At the rear end of a small motor's shaft, a glass code disc has to turn with the shaft, and the last ball bearing's inner ring has to be clamped. One part does both. Measured from the bearing's rear face, the 6 mm shaft stub ends at 6.6 mm and has an M3 thread in its end. The inner ring is 6 mm by 10.2 mm. The disc, 22 mm across and 1 mm thick with an 8.4 mm bore, lies from 9.1 to 10.1 mm and is glued on after its track has been centred within 0.01 mm by shifting it. The part passes a 10 mm hole between 3.9 and 5.2 mm, and must stay within 13.5 mm across up to 8.8 mm. The shaft may be pulled with 59 N and runs at up to 6,000 r/min.

Turning from aluminium bar gives a light part with its bore and seats true to each other. The body is 8.36 mm across, which clears the 10 mm hole and still lands on the bearing's inner ring alone.

The 6.02 mm bore is 7 mm deep, so its floor stays 0.4 mm off the shaft's end. An M3 screw through the 3.1 mm end wall therefore clamps the ring and never bottoms on the shaft. The contact ring is about 20 mm², so 59 N adds only 3 MPa.

A flange 13 mm across and 1 mm thick carries the disc and gives the glue its area. The spigot above it is 8.2 mm, which leaves the disc 0.2 mm of play to be centred. It ends level with the disc's top, and the screw's head bears on metal, not on glass.

The model, in FreeCAD:

```python
"""Encoder hub. Its z = 0 is the bearing's rear face; the places named _X are measured from the motor's mounting face."""

import FreeCAD as App
import Part
from FreeCAD import Vector

LEAD_IN = 0.3
SLIP = 0.04  # the body is this much smaller than the disc's bore
CLEAR = {2: 2.2, 2.5: 2.8, 3: 3.4}
REAR_BEARING = (6, 19, 6, 10.2)  # 626: bore, outside, width, outside of the inner ring
SHAFT_END_X = 104.8
ENCODER_X = 98  # the face that the encoder stands on
RETAINER_X = ENCODER_X + 0.2  # the bearing's rear face, which stands 0.2 proud
CODE_T = 1
CODE_X = 107.3
CODE_HUB_D, CODE_FLANGE_D = 8.4, 13
CODE_PLAY = 0.2  # on the hub's spigot: room to centre the disc by its track


def turned(profile):
    """The solid that a profile of (radius, z) sweeps about z."""
    points = [Vector(r, 0, z) for r, z in profile]
    face = Part.Face(Part.makePolygon(points + points[:1]))
    return face.revolve(Vector(0, 0, 0), Vector(0, 0, 1), 360)


def hub_profiles():
    """The encoder hub's outside and inside as (radius, z); it bears on the bearing's inner ring."""
    r, seat, top = (CODE_HUB_D - SLIP) / 2, CODE_X - RETAINER_X, CODE_X + CODE_T - RETAINER_X
    spigot, bore, floor = (CODE_HUB_D - CODE_PLAY) / 2, REAR_BEARING[0] / 2 + 0.01, SHAFT_END_X + 0.4 - RETAINER_X
    outside = [(r, 0), (r, seat - 1), (CODE_FLANGE_D / 2, seat - 1), (CODE_FLANGE_D / 2, seat), (spigot, seat), (spigot, top - LEAD_IN), (spigot - LEAD_IN, top)]
    inside = [(bore + LEAD_IN, 0), (bore, LEAD_IN), (bore, floor), (CLEAR[3] / 2, floor), (CLEAR[3] / 2, top)]
    return outside, inside


outside, inside = hub_profiles()
result = turned(outside + inside[::-1])
Part.show(result)
```
